In a robot's shoulder a servo motor drives a strain wave reducer directly, and this piece must hold the two on one axis inside the arm's drum. Measured from the reducer's flange seat, the drum's face lies 7.5 mm behind; it has a 120 mm bore through a 14 mm wall, twelve M5 threads on 132 mm and a 4 mm dowel on that circle, midway between two of them and 3.5 mm proud. The reducer has a 142 mm flange with matching holes and a 110 mm body that reaches 19 mm back. The motor's face lies 31 mm back, with a 70 mm pilot, an oil seal on the shaft and four M6 on 90 mm, 45 degrees round from the dowel. The joint peaks at 430 N m. Reducer grease must not leak out. Three hundred are needed each year.

Alignment decides this part: the wave generator sits on the motor's shaft, so any offset between motor and reducer loads it. I turn the cup from 6061 and bore both seats, 110 and 70 mm, in one chucking.

The outside is a 120 mm spigot for the drum with a 142 mm flange 7.5 mm thick, sandwiched between reducer and drum. The reducer's own twelve M5 pass through it. At an assumed 6 kN each they hold 12 × 6,000 × 0.15 × 0.066 = 713 N m by friction, so the flange needs no threads. A shallow hole takes the dowel, which sets the angle.

The floor is 11.5 mm thick and carries the motor's M6 threads, nearly two diameters. It ends half a millimetre behind the reducer's body, so that the reducer seats on its flange alone. A step at each end takes an O-ring, one under the reducer and one round the motor's pilot, to hold the grease. The M6 threads run through the floor into the grease and come out beyond the motor's O-ring, so their screws must go in with sealing thread locker.

CAD program (build123d, mm):

```python
"""J2 adapter."""

import math
from typing import NamedTuple
from build123d import *

CENTRE = (0, 0)
LEAD_IN = 0.5
FIT = 0.03
WIDE_FIT = 0.08
PITCH = {3: 0.5, 4: 0.7, 5: 0.8, 6: 1, 8: 1.25, 10: 1.5, 12: 1, 16: 1.5, 20: 1.5, 23: 1}
TAP_DRILL = {3: 2.5, 4: 3.3, 5: 4.2, 6: 5, 8: 6.8, 10: 8.5, 16: 14.5, 20: 18.5}
CLEAR = {3: 3.4, 4: 4.5, 5: 5.5, 6: 6.6, 8: 9}
SUNK_HEAD = 2.24  # ISO 10642: head across, in thread diameters
PIN_D = 4
CARRIER_D = 202
SHOULDER_GAP = 71
DRUM_HALF = SHOULDER_GAP - 1.5
FLANGE_PCD = 27


class Servo(NamedTuple):
    frame: float
    pilot: float
    pcd: float
    thread: int
    flange: float
    shaft: float
    shaft_l: float
    key: float
    end_thread: int
    stator_l: float
    brake: tuple  # diameter, length
    encoder: tuple
    plug: str  # for the three phases and earth
    rear: bool = False  # its sockets look backward, beside the encoder


class Reducer(NamedTuple):
    od: float
    flange: float
    pcd: float
    count: int
    thread: int
    upper: float  # body across, on the output side
    lower: float  # and on the input side
    depth: float
    height: float  # of the output face
    out_d: float
    out_pcd: float
    out_count: int
    wave: float  # wave generator across


SERVO_750 = Servo(80, 70, 90, 6, 9, 19, 35, 6, 5, 82, (60, 24), (44, 19), "Mini-Fit 2x2")
J2 = Reducer(142, 11, 132, 12, 5, 120, 110, 19, 26, 110, 100, 16, 79)
J6 = Reducer(79, 7, 71, 6, 4, 63, 51, 10, 22, 50, FLANGE_PCD, 6, 41)
J2_RING = (114, 2)
MOTOR_CORD = 1
J2_SEAT = 77
J2_FLOOR = 12
J2_SPIGOT = 120


def seat(way, at, spot=CENTRE):
    """A place on the face that looks along way ("+Y") at that coordinate; spot gives the other two, in their order."""
    axis = "XYZ".index(way[1])
    origin, out = list(spot), [0, 0]
    origin.insert(axis, at)
    out.insert(axis, 1 if way[0] == "+" else -1)
    return Location(Plane(tuple(origin), x_dir=(0, 1, 0) if axis == 0 else (1, 0, 0), z_dir=tuple(out)))


def seats(way, at, spots):
    return [seat(way, at, spot) for spot in spots]


def polar(radius, angle, centre=CENTRE):
    return centre[0] + radius * math.cos(math.radians(angle)), centre[1] + radius * math.sin(math.radians(angle))


def ring(pcd, count, centre=CENTRE, start=0.5):
    """A circle of holes, the first a share of a pitch from the first axis."""
    return [polar(pcd / 2, 360 * (k + start) / count, centre) for k in range(count)]


def spun(profile):
    """A solid of revolution about z from (radius, height) corners."""
    return Solid.revolve(Face(Wire.make_polygon([(r, 0, z) for r, z in profile])), 360, Axis.Z)


class Cut(NamedTuple):
    """A machined feature. The tool comes from way and cuts from top to floor, which are coordinates on that axis.

    Kinds: face, recess, bore (with a lead-in), in line (bored through another bore), back (a spot face behind a bore),
    side (a land behind an edge, cut by a disc from outside), groove, drill, counterbore, countersink, ream, tap.
    """
    name: str
    kind: str
    way: str
    top: float
    floor: float
    d: float  # for a face: twice its corner radius
    spots: list  # a face has two opposite corners; a groove its centre, radius and two angles
    blind: bool = False
    fine: float = 0  # the pitch of a fine thread
    through: float = 0  # the bore by which a disc gets to a back face, where that is much narrower than the face

    @property
    def pitch(self):
        return self.fine or PITCH[self.d]

    @property
    def tap_drill(self):
        return self.d - self.fine if self.fine else TAP_DRILL.get(self.d)


def cutters(cut):
    """The solids that a feature takes away."""
    r, h = cut.d / 2, abs(cut.top - cut.floor)
    if cut.kind == "face":
        (a, b), (c, d) = cut.spots
        plan = Face.make_rect(abs(c - a), abs(d - b))
        plan = plan.fillet_2d(r, plan.vertices())
        return [Solid.extrude(plan, (0, 0, h)).moved(seat(cut.way, cut.floor, ((a + c) / 2, (b + d) / 2)))]
    if cut.kind == "groove":
        centre, radius, start, end = cut.spots
        with BuildSketch(mode=Mode.PRIVATE) as slot:
            SlotArc(Edge.make_circle(radius, start_angle=start, end_angle=end), cut.d)
        return [Solid.extrude(slot.face(), (0, 0, h)).moved(seat("-Y", max(cut.top, cut.floor), centre))]
    core = cut.tap_drill / 2 if cut.kind == "tap" else round(cut.d - 0.2, 1) / 2
    deep = h + (2 * cut.pitch if cut.kind == "tap" else 1)
    lead = {"bore": LEAD_IN, "countersink": (SUNK_HEAD * cut.d - CLEAR.get(cut.d, 0)) / 2}.get(cut.kind)
    r = CLEAR[cut.d] / 2 if cut.kind == "countersink" else r
    mouth = [(r + lead, 0), (r, -lead)] if lead else [(r, 0)]
    point = [(core, -h), (core, -deep), (0, -deep - 0.6 * core)] if cut.blind else [(0, -h)]
    tool = spun([(0, 0), *mouth, (r, -h), *point])
    return [tool.moved(place * Rot(0, 0, 37)) for place in seats(cut.way, cut.top, cut.spots)]


def machine(cuts):
    """Takes the features from the part that is being built."""
    add([tool for cut in cuts for tool in cutters(cut)], mode=Mode.SUBTRACT)


def broken(corners_):
    """A turned outline from (radius, height) corners; a third figure chamfers that corner."""
    points = []
    for k, (r, z, *size) in enumerate(corners_):
        for other in (corners_[k - 1], corners_[(k + 1) % len(corners_)]) if size else ():
            share = size[0] / math.hypot(other[0] - r, other[1] - z)
            points.append((r + (other[0] - r) * share, z + (other[1] - z) * share))
        points += [] if size else [(r, z)]
    return points


def pilot_radius(d):
    return (d - (FIT if d < CARRIER_D else WIDE_FIT)) / 2


def adapter_profile(gear, motor, floor, spigot, flange_t=None, o_ring=None):
    """The cup that centres a motor behind its reducer; O-rings in steps at both ends keep the grease in."""
    low, pilot, seat_r = -gear.depth - floor, pilot_radius(spigot), gear.lower / 2
    rim = [(pilot, -flange_t), (gear.od / 2, -flange_t, LEAD_IN), (gear.od / 2, 0)] if flange_t else [(pilot, 0)]
    mouth = [(seat_r, 0, LEAD_IN)]
    if o_ring:
        step_r, step = o_ring[0] / 2 + o_ring[1], -0.75 * o_ring[1]
        mouth = [(step_r, 0), (step_r, step), (seat_r, step, LEAD_IN)]
    gland_r, gland = motor.pilot / 2 + 1.4 * MOTOR_CORD, low + 0.75 * MOTOR_CORD
    return broken([(motor.pilot / 2, gland, 0.3), (gland_r, gland), (gland_r, low), (pilot, low, LEAD_IN), *rim, *mouth,
                   (seat_r, -gear.depth - 0.5), (motor.pilot / 2, -gear.depth - 0.5)])


def adapter_cuts(gear, motor, floor, holes, thread, length):
    dowel = Cut("dowel hole", "counterbore", "-Z", -length, 4 - length, PIN_D + 0.2, [(gear.pcd / 2, 0)])
    return [Cut("motor threads", "tap", "-Z", -gear.depth - floor, -gear.depth - 0.5, motor.thread, ring(motor.pcd, 4)),
            Cut("reducer screw holes", "drill", "-Z", -length, 0, CLEAR[thread], holes), *[dowel] * (gear is not J6)]


J2_ADAPTER = adapter_profile(J2, SERVO_750, J2_FLOOR, J2_SPIGOT, J2_SEAT - DRUM_HALF, J2_RING)
J2_ADAPTER_CUTS = adapter_cuts(J2, SERVO_750, J2_FLOOR, ring(J2.pcd, J2.count), 5, J2_SEAT - DRUM_HALF)
profile = J2_ADAPTER
cuts = J2_ADAPTER_CUTS

with BuildPart() as piece:
    with BuildSketch(Plane.XZ):
        Polygon(*profile, align=None)
    revolve(axis=Axis.Z)
    if cuts:
        machine(cuts)

result = piece.part
```
